This is the housing of a hand-turned vacuum tap for desiccator lids; 3,000 are needed a year. Heights are from the small end of the lid's socket, which is borosilicate glass 3.3, 26.0 mm across there and 29.2 mm at 32 mm up. A tapered glass key lies level, its axis crossing the socket's at 81.5 mm: 12.5 mm across at 15 mm on the handle side, 9.5 mm at 15 mm on the other, with a 2.5 mm cross hole midway, countersunk to 3.3 mm. An 18.2 mm rubber ring bears on the housing round the key's small end, and fingers need 20 mm above it. A vacuum hose, 6 mm bore and 16 mm outside, leaves away from the handle, all below 142 mm; the housing stays within 40 mm of the socket's axis. It bears 1 bar from outside, solvent vapour, and a 30 N hose push, sometimes with only the lid held.

Borosilicate glass 3.3 matches the lid's expansion and resists solvents. The body is worked from tube on a glass lathe, fused into one piece and annealed. Cone and seat are then ground, the seat is lapped, and the small end is faced for the ring.

The cone has a 2 mm wall. A 24.5 mm shank gives the hand a grip, then closes to a 14 mm neck. The barrel keeps 2.2 mm of glass round the seat between thicker rims; the wide one ends 5.5 mm in, clear of the neck's blend. Its 3.5 mm ports leave the key's 2.5 mm hole 0.5 mm of room on each side.

The arm bends square at 123.5 mm, which leaves 25 mm between hose and ring, and narrows to 7.5 mm for the hose. Three olives of about 7.3 mm stretch the hose.

If only the lid is held, the hose push bends arm and neck. With an arm of 7.5 mm throughout, 30 N × 29.3 mm on 39 mm³ gives 22 MPa above its foot. That is three times the 7 MPa I allow for lasting load, and a 10 mm neck sees 19 MPa. So the arm is 12 mm outside at the barrel, tapering to 10 mm at the bend and round it, and the neck is 14 mm, with the bores kept narrow: 30 N × 34.3 mm on 168 mm³ gives 6.1 MPa at the arm's foot, and 30 N × 55 mm on 258 mm³ gives 6.4 MPa in the neck.

The model, in CadQuery:

```python
"""Body."""

import cadquery as cq

TAPER = 1 / 10                      # of cone, seat and key, on the diameter
LEAD_IN = 0.5                       # chamfer on the cone's nose and at both mouths of the seat
CONE_D, CONE_L = 29.2, 32
SHANK_D, SHANK_FOOT, SHANK_TOP = 24.5, 36, 58.5
NECK_D, NECK_FOOT = 14, 68.5        # neck and arm bear the hose push with only the lid held
CONE_WALL, SHANK_WALL, NECK_WALL = 2, 1.8, 3.8
TAP_Z = 81.5
BARREL_L, BARREL_D = 30, 15.4
WIDE_RIM_D, WIDE_RIM_L = 18, 5.5    # ends clear of the neck's blend
SMALL_RIM_D, SMALL_RIM_L = 15.6, 5
SEAT_D = 12.5
PORT_D = 3.5
SEAL_R = 1.5                        # blend where neck and arm are fused to the barrel
ARM_D, ARM_Z, ARM_REACH, BEND_R = 7.5, 123.5, 32.5, 11.5
ARM_WALL = 1.5                      # at the hose; riser and bend are thicker, outside the same bore
ARM_FOOT_D, ARM_ROOT = 12, 5        # the foot is gathered thick over this height, then tapers to the bend
BEND_D = 10
OLIVES, OLIVE_PITCH, OLIVE_DEPTH = 3, 3.7, 0.55
END = BARREL_L / 2
BEND_Z = ARM_Z - BEND_R


def cone_r(z):
    return (CONE_D - TAPER * (CONE_L - z)) / 2


def barrel_r(x):
    return (BARREL_D - TAPER * x) / 2


def seat_r(x):
    return (SEAT_D - TAPER * (x + END)) / 2


def cone(stock=0):
    return [(cone_r(0) - LEAD_IN + stock, 0), *[(cone_r(z) + stock, z) for z in (LEAD_IN, CONE_L)]]


def shank_outside(stock=0):
    return [(cone_r(0) - CONE_WALL, 0), *cone(stock), (SHANK_D / 2, SHANK_FOOT, 10), (SHANK_D / 2, SHANK_TOP, 10),
            (NECK_D / 2, NECK_FOOT, 10), (NECK_D / 2, TAP_Z - 2)]      # ends within the barrel


def shank_inside():
    bore, throat, port = SHANK_D / 2 - SHANK_WALL, NECK_D / 2 - NECK_WALL, TAP_Z - barrel_r(0)
    lip = cone_r(0) - CONE_WALL     # fire-polished
    return [(lip + 0.6, 0), (lip, 0.4, 0.6), (cone_r(CONE_L) - CONE_WALL, CONE_L - 0.5, 4),
            (bore, SHANK_FOOT - 0.5, 10), (bore, SHANK_TOP - 0.6, 8), (throat, NECK_FOOT - 0.6, 10),
            (throat, port - 1, 2), (PORT_D / 2, port + 1, 1), (PORT_D / 2, TAP_Z)]


def barrel_outside(stock=0, end_stock=0):
    wide, small = WIDE_RIM_L - END, END - SMALL_RIM_L
    return [(seat_r(-END) - stock, -END), (seat_r(-END) + 1.2, -END, 1), (WIDE_RIM_D / 2, 2 - END, 2.5),
            (WIDE_RIM_D / 2, wide - 1.2, 2), (barrel_r(wide), wide, 1), (barrel_r(small), small, 1),
            (SMALL_RIM_D / 2, small + 1, 2), (SMALL_RIM_D / 2, END + end_stock, 0.8 + 2 * end_stock),     # stays blunt when faced
            (seat_r(END) - stock, END + end_stock)]


def seat(stock=0):
    wide, small = [(seat_r(x) - stock, x) for x in (LEAD_IN - END, END - LEAD_IN)]
    return [(wide[0] + LEAD_IN, -END), wide, small, (small[0] + LEAD_IN, END)]


def riser_outside():
    return [(ARM_FOOT_D / 2, TAP_Z + 2), (ARM_FOOT_D / 2, TAP_Z + barrel_r(0) + ARM_ROOT, 10),     # starts within the barrel
            (BEND_D / 2, BEND_Z - 1, 10), (BEND_D / 2, BEND_Z)]


def riser_inside():
    bore, port = ARM_D / 2 - ARM_WALL, TAP_Z + barrel_r(0)
    return [(PORT_D / 2, TAP_Z), (PORT_D / 2, port + ARM_ROOT, 5), (bore, port + 2 * ARM_ROOT, 5), (bore, BEND_Z)]


def olives(r):
    """The run from the bend to the tip, for a plain radius r."""
    first = ARM_REACH - OLIVES * OLIVE_PITCH
    points = [(r, BEND_R), (r, first - OLIVE_PITCH / 2, 4)]
    for i in range(OLIVES):
        points += [(r - OLIVE_DEPTH, first + i * OLIVE_PITCH, 1), (r + 0.1, first + (i + 0.5) * OLIVE_PITCH, 3.5)]
    return points


def tip_inside():
    return [*olives(ARM_D / 2 - ARM_WALL), (ARM_D / 2 - ARM_WALL - 0.3, ARM_REACH)]


def tip_outside():
    return [(BEND_D / 2, BEND_R), (BEND_D / 2, BEND_R + 1, 10), *olives(ARM_D / 2)[1:],     # narrows from the bend to the hose
            (ARM_D / 2 - 0.3, ARM_REACH, 0.8), tip_inside()[-1]]     # fire-polished end


def turned(profile, plane="XZ"):
    """The solid of revolution of a profile about the plane's y axis."""
    corners = [(0, profile[0][1]), *profile, (0, profile[-1][1])]
    section = cq.Sketch().polygon([corner[:2] for corner in [*corners, corners[0]]])
    for r, along, radius in (corner for corner in corners if len(corner) == 3):
        section.reset().vertices(cq.selectors.NearestToPointSelector((r, along, 0))).fillet(radius)
    return cq.Workplane(plane).placeSketch(section.reset()).revolve(360, (0, 0), (0, 1))


tap = cq.Plane(origin=(0, 0, TAP_Z), xDir=(0, 1, 0), normal=(0, 0, -1))
tip = cq.Plane(origin=(0, 0, ARM_Z), xDir=(0, 1, 0), normal=(0, 0, -1))

# cone and shank, riser, and the barrel fused between them
body = (
    turned(shank_outside())
    .union(turned(riser_outside()))
    .union(turned(barrel_outside(), tap))
    .edges("%BSPLINE")
    .fillet(SEAL_R)
)
# passage with its two ports, and the seat across it
body = body.cut(turned(shank_inside())).cut(turned(riser_inside())).cut(turned(seat(), tap))
# bend and hose tip
bend = (
    cq.Workplane("XY", origin=(0, 0, BEND_Z))
    .circle(BEND_D / 2)
    .circle(ARM_D / 2 - ARM_WALL)
    .revolve(90, (BEND_R, 0), (BEND_R, 1))
)
body = body.union(bend).union(turned(tip_outside(), tip)).cut(turned(tip_inside(), tip))

result = body
```
